Our lab oven's power switch is on the left side of the control column, where people brush past. It has to sit in a recess so that nothing of the rocker stands out beyond the column's face, and a finger must still reach it easily.

The column is 1 mm steel, about 1.15 mm with its paint, with a rectangular opening 45 wide and 55 mm high. The bought switch snaps into a 22 × 30 mm cut-out in a panel 2 mm thick. Its rim is 25 × 32 mm, and the rocker's raised end stands 6.2 mm above that panel. Pressing it takes about 5 N.

Fitting should need no tools or screws, from outside. Room temperature, wiped with ethanol now and then. 1,500 a year.

A dish with a flange, a snap fit and a switch seat in one piece calls for moulding; in sheet it would be a welded box with clips. PC-ABS is tough enough for the snap and needs no paint.

The floor lies 9 mm below the column's face, so the rocker's raised end stays 2.8 mm under it. The floor is 2 mm thick because the switch's clips want that, and its opening is 22.2 × 30.2 mm. The pocket is about 40 × 50 mm at the floor, which leaves more than 7 mm beside the switch for a finger.

A 50 × 60 mm flange covers the edge of the sheet. Behind it, a barb 12 mm long on each side stands 0.7 mm past the opening's edge, starting 1.3 mm down to clear the painted sheet. The walls have 1 to 2° of draft, and the floor's corners are rounded inside and out so that the wall stays even. Two slides form the barbs.

CAD program (FreeCAD, mm):

```python
"""Switch well."""

import math

import FreeCAD as App
import Part
from FreeCAD import Vector

T = 1
SNAP = T + 0.3  # room for the coated sheet behind a flange
MOULD_R, MOULD_WALL = 1.2, 2  # radius of the floor's inside corners, and wall thickness
SWITCH_SINK = 9
WELL_W = 45
WELL_H = 55
UP = Vector(0, 0, 1)


def window(w, h, r, z=0):
    x, y = w / 2 - r, h / 2 - r
    return Part.Wire([
        Part.makeLine(Vector(-x, -h / 2, z), Vector(x, -h / 2, z)),
        Part.makeCircle(r, Vector(x, -y, z), UP, 270, 360),
        Part.makeLine(Vector(w / 2, -y, z), Vector(w / 2, y, z)),
        Part.makeCircle(r, Vector(x, y, z), UP, 0, 90),
        Part.makeLine(Vector(x, h / 2, z), Vector(-x, h / 2, z)),
        Part.makeCircle(r, Vector(-x, y, z), UP, 90, 180),
        Part.makeLine(Vector(-w / 2, y, z), Vector(-w / 2, -y, z)),
        Part.makeCircle(r, Vector(-x, -y, z), UP, 180, 270),
    ])


def tapered(w, h, r, top, depth, taper):
    """Rounded block that narrows downwards from z = top."""
    inset = depth * math.tan(math.radians(taper))
    upper = window(w, h, r, top)
    lower = window(w - 2 * inset, h - 2 * inset, r - inset, top - depth)
    return Part.makeLoft([upper, lower], True, True)


def edges_at(shape, z):
    return [e for e in shape.Edges if abs(e.CenterOfMass.z - z) < 1e-3]


well = Part.Face(window(WELL_W + 5, WELL_H + 5, 2.5)).extrude(Vector(0, 0, 1.5))
well = well.fuse(tapered(WELL_W - 0.2, WELL_H - 0.2, 3.8, 0, SWITCH_SINK + MOULD_WALL, 1))
well = well.cut(tapered(WELL_W - 4, WELL_H - 4, 1.8, 1.5, SWITCH_SINK + 1.5, 2))
well = well.makeFillet(MOULD_R, edges_at(well, -SWITCH_SINK))
well = well.makeFillet(MOULD_R + MOULD_WALL, edges_at(well, -SWITCH_SINK - MOULD_WALL))
well = well.cut(Part.makeBox(22.2, 30.2, 6, Vector(-22.2 / 2, -30.2 / 2, -SWITCH_SINK - 3)))

# barbs behind the sheet
profile = Part.makePolygon([
    Vector(WELL_W / 2 - 1, -6, -SNAP),
    Vector(WELL_W / 2 + 0.7, -6, -SNAP),
    Vector(WELL_W / 2 + 0.7, -6, -SNAP - 0.4),
    Vector(WELL_W / 2 - 1, -6, -6),
    Vector(WELL_W / 2 - 1, -6, -SNAP),
])
barb = Part.Face(profile).extrude(Vector(0, 12, 0))
well = well.multiFuse([barb, barb.mirror(Vector(0, 0, 0), Vector(1, 0, 0))])

result = well.removeSplitter()
Part.show(result)
```
